- Upright cross member in the welded steel frame of a pallet-lifting robot. It carries the rear edge of the lift table. Dry indoor use, 60 a year.
- Datum: middle of its foot on the base plate, at the outer face. Sizes in mm.
- Side rails: inner faces 683 apart.
- Lift table: underside 116 up; M6 screws at ±50, ±160 and ±204, 31 inward. The seat must be flat after welding.
- Lift screw at the centre, 5 inward: 60 diameter housing down to 95 up, shaft end at 82 up. It presses the table down with up to 2.7 kN.
- Two lift guides at ±100, 33 inward: up to 39 in diameter under the table, and down to 34 up at the bottom of the stroke.
- Lift motor's two cables, 7 and 5 thick: they cross under the lift screw's shaft, down to about 62 up.
- Two suspension arms, 12 thick, at ±244, between 26 and 81 up. They are lowered in from above and swing 2 up and down here.
- Cable grommets, oval 70 x 30, at ±92, 26 up.
- Cable bridges on the outer face: M5 at ±277 and ±299, 83 up.

The rib has to hold up the table and still let a screw, two arms and cables through. One 6 mm S355 blank does it, laser-cut and bent: a web 98 mm high with four flanges turned inward at its top.

The flanges are 49 mm deep, enough for screws 31 mm in. Two of them start 40 mm from the centre, 10 mm clear of the screw housing. They end at 74 mm and the outer two start at 140 mm, which leaves room for the lift guides. The lift screw's load comes down 5 mm behind the outer face, so it lies in the web's plane and hardly bends the flanges. They are left 0.5 mm high and faced after welding, because the weld pulls them out of line.

A notch 80 mm wide reaches down to 54 mm and clears the housing, the shaft and the motor cables under it. The arm slots are 22 mm wide, 5 mm free on each side, and open at the top so that the arms can be lowered in.

The model, in build123d:

```python
"""Rear rib. The suspension arms reach through its two slots."""

from build123d import *

HALF_W = 350
SKIN_T = 2
BASE_Z = 30
BASE_T = 8
RIB_T = 6
RIB_Y = 215
RIB_TOP = 136
RIB_BEND_R = 8
FLOOR_Z = BASE_Z + BASE_T
SHELL_PLAY = 0.5
SIDE_RAIL_X = HALF_W - SKIN_T - SHELL_PLAY - RIB_T
FLANGE, MID_FLANGE, FLANGE_W, SKIM = (140, 222), (40, 74), 49, 0.5  # SKIM is milled off all of the table's seats after welding
ROCKER_SLOT, ROCKER_SLOT_Z = 22, 58
RIB_NOTCH, RIB_WAY, RIB_WAY_X, RIB_WAY_Z = (80, 92), (70, 30), 92, 64
ARM_X = 238
ARM_T = 12
ROCKER_X = ARM_X + ARM_T / 2
TABLE_Z = 154
TABLE_SCREWS = [(sx * x, sy * 184) for sy in (-1, 1) for sx in (-1, 1) for x in (160, 204)] + [(sx * 50, 184) for sx in (-1, 1)]
DUCT_X = 288
DUCT_SCREW_Z = 121
DUCT_SCREW_GAP = 22
SIDES = (-1, 1)


def pair(at, dx=0, dy=0):
    return [(at[0] + side * dx / 2, at[1] + side * dy / 2) for side in SIDES]


def folded(path, thickness, radius):
    """Section of a bent sheet, from the corners of its mid-line."""
    points = [Vector(p) for p in path]
    ways = [(b - a).normalized() for a, b in zip(points, points[1:])]
    lefts = [Vector(-way.Y, way.X) for way in ways]
    mitres = [lefts[0], *(a + b for a, b in zip(lefts, lefts[1:])), lefts[-1]]
    faces = {side: [p + m * side * thickness / 2 for p, m in zip(points, mitres)] for side in SIDES}
    with BuildSketch() as sketch:
        with BuildLine():
            Polyline(*faces[-1], *reversed(faces[1]), close=True)
        make_face()
        for k, (a, b) in enumerate(zip(ways, ways[1:]), 1):
            inside = 1 if a.cross(b).Z > 0 else -1
            fillet(sketch.vertices().sort_by_distance(faces[inside][k])[0], radius)
            fillet(sketch.vertices().sort_by_distance(faces[-inside][k])[0], radius + thickness)
    return sketch.sketch


DUCT_SCREWS_X = [side * DUCT_X + way * DUCT_SCREW_GAP / 2 for side in SIDES for way in SIDES]


def rib_flanges(end):
    """From and to of the flanges on the front rib (-1) or the rear one (1), which also has a pair beside the lift's rear screw."""
    return [span for a, b in [FLANGE] + [MID_FLANGE] * (end > 0) for span in ((a, b), (-b, -a))]


def rib_screws(end):
    return [(x, abs(y) - RIB_Y) for x, y in TABLE_SCREWS if y * end > 0]


end = 1

top, web_h = TABLE_Z - FLOOR_Z, RIB_TOP - FLOOR_Z
with BuildPart() as rib:
    with BuildSketch(Plane.XZ):
        Rectangle(2 * SIDE_RAIL_X, web_h, align=(Align.CENTER, Align.MIN))
        with Locations((0, web_h)):
            RectangleRounded(RIB_NOTCH[0], 2 * (RIB_TOP - RIB_NOTCH[1]), 12, mode=Mode.SUBTRACT)
        with Locations(*pair((0, RIB_WAY_Z - FLOOR_Z), dx=2 * RIB_WAY_X)):
            SlotOverall(*RIB_WAY, mode=Mode.SUBTRACT)
        if end > 0:
            with Locations(*pair((0, web_h), dx=2 * ROCKER_X)):
                RectangleRounded(ROCKER_SLOT, 2 * (RIB_TOP - ROCKER_SLOT_Z), 5, mode=Mode.SUBTRACT)
    extrude(amount=RIB_T)
    middle = top + SKIM - RIB_T / 2
    flange = folded([(-RIB_T / 2, web_h), (-RIB_T / 2, middle), (-FLANGE_W, middle)], RIB_T, RIB_BEND_R)
    for start, stop in rib_flanges(end):
        extrude(Plane.YZ.offset(start) * flange, stop - start, dir=(1, 0, 0))
    split(bisect_by=Plane.XY.offset(top), keep=Keep.BOTTOM)
    with Locations(*[(x, y, top) for x, y in rib_screws(end)]):
        Hole(6 / 2, RIB_T)
    with Locations(Plane.XZ), Locations(*[(x, DUCT_SCREW_Z - FLOOR_Z) for x in DUCT_SCREWS_X]):
        Hole(5 / 2, RIB_T)

result = rib.part
```
